Around the roof deck of a rover stands a raised rim of eight walls, and this is the rear one. It is 295.5 mm long on its outer face and 138 mm high, standing on the deck's edge. Its neighbours meet it at 45 degree turns, and all are welded into a closed ring that elsewhere carries folding solar wings and a mast. Someone may lean on its middle with 100 N. Nothing is fastened to this wall. It works outdoors in dust, and mass high on the rover is unwelcome. Three a year.

A single 3 mm sheet would be light but weak against a push: 100 N in the middle of the 295 mm span gives 7.4 N m, and on 207 mm³ that is 36 MPa with plenty of flex. A box section 15 mm deep with 3 mm walls brings it under 2 MPa. It weighs about 0.7 kg, where a solid bar of the same outline would weigh 1.6.

So I saw the wall from 6063 box section, an alloy that extrudes and welds well. At 138 × 15 mm it is not a common size, so its supply is to be confirmed. Both ends are cut at 22.5 degrees, so that the hollow ends meet their neighbours wall to wall and the weld closes them against dust. There are no holes, since nothing mounts here.

The model, in FreeCAD:

```python
"""Upper rear wall."""

from math import radians, tan

import FreeCAD as App
import Part
from FreeCAD import Vector

BODY_Y = 245
CORNER = 96
SEAM_Z = 585
RIM_Z = 723
RIM_T = 15
LEDGE = 3
MITRE = 22.5
RIM_SKIN = 3

UPPER_H = RIM_Z - SEAM_Z

cut = CORNER - LEDGE * (2 - 2 ** 0.5)
length = 2 * (BODY_Y - LEDGE - cut)
back = length / 2 - RIM_T * tan(radians(MITRE))

plan = Part.Face(Part.makePolygon([
    Vector(-length / 2, 0, 0),
    Vector(length / 2, 0, 0),
    Vector(back, RIM_T, 0),
    Vector(-back, RIM_T, 0),
    Vector(-length / 2, 0, 0),
]))
wall = plan.extrude(Vector(0, 0, UPPER_H))
hollow = Part.makeBox(length, RIM_T - 2 * RIM_SKIN, UPPER_H - 2 * RIM_SKIN,
                      Vector(-length / 2, RIM_SKIN, RIM_SKIN))

result = wall.cut(hollow)
Part.show(result)
```
